Inside our camera head a small motor walks its pinion round a fixed gear. The pinion overhangs the motor, and its free end needs a support. One per head, 300 a year.

Work from the pinion's axis and the flat web under it (z = 0), with x pointing away from the fixed gear's axis, 30 mm off. The pinion's teeth are 11 mm across and reach z = 5; above them is a 4.96 mm journal up to z = 8. The fixed gear is 51 mm over its teeth. The web has M2 threads at y = ±9.6. The part travels in a ring-shaped way, 35.8 mm in outer radius about the gear's axis, with its roof at z = 8.7.

The teeth push with up to 85 N. The pinion turns at 27 rpm. The space is dry and greased, and closed for life.

A ball bearing would need more width than the fixed gear leaves. At 27 rpm a plain hole will do, so the whole part is phosphor bronze and is its own bearing. It is milled from flat.

It is a small arch, 26 × 7.4 × 8 mm. At 7.4 mm wide, it passes the gear's teeth by 0.8 mm, and corners of 3.5 mm radius keep its ends inside the way. The opening is 12.6 mm long and 5.5 high, which clears the pinion by 0.8 mm at each end and 0.5 above.

The remaining 2.5 mm of roof has a reamed 5 mm hole for the journal. If it took the whole 85 N, the pressure would be 85 / (5 × 2.5) = 6.8 MPa.

The M2 screw heads are sunk 3 mm into the feet, so they stay below the top and off the roof of the way.

The part in CadQuery (millimetres):

```python
"""Pinion bridge."""

import cadquery as cq

SIDES = (-1, 1)  # the foot toward -y, then the one toward +y

BRIDGE_WIDTH, BRIDGE_LENGTH, BRIDGE_CORNER = 7.4, 26, 3.5
BRIDGE_SPAN, BRIDGE_UNDER, BRIDGE_H, BRIDGE_BORE, BRIDGE_SCREW, BRIDGE_LAND = 6.3, 5.5, 8, 5, 9.6, 5

bridge = (
    cq.Workplane("XY")
    .box(BRIDGE_WIDTH, BRIDGE_LENGTH, BRIDGE_H, centered=(True, True, False))
    .edges("|Z")
    .fillet(BRIDGE_CORNER)
    .cut(cq.Workplane("XY").box(10, 2 * BRIDGE_SPAN, BRIDGE_UNDER, centered=(True, True, False)))
)

# journal
bridge = bridge.faces(">Z").workplane(origin=(0, 0, BRIDGE_H)).hole(BRIDGE_BORE)

# screws and screw heads
bridge = (
    bridge.faces(">Z")
    .workplane(origin=(0, 0, BRIDGE_H))
    .pushPoints([(0, s * BRIDGE_SCREW) for s in SIDES])
    .cboreHole(2.2, 4.3, BRIDGE_H - BRIDGE_LAND)
)

result = bridge
```
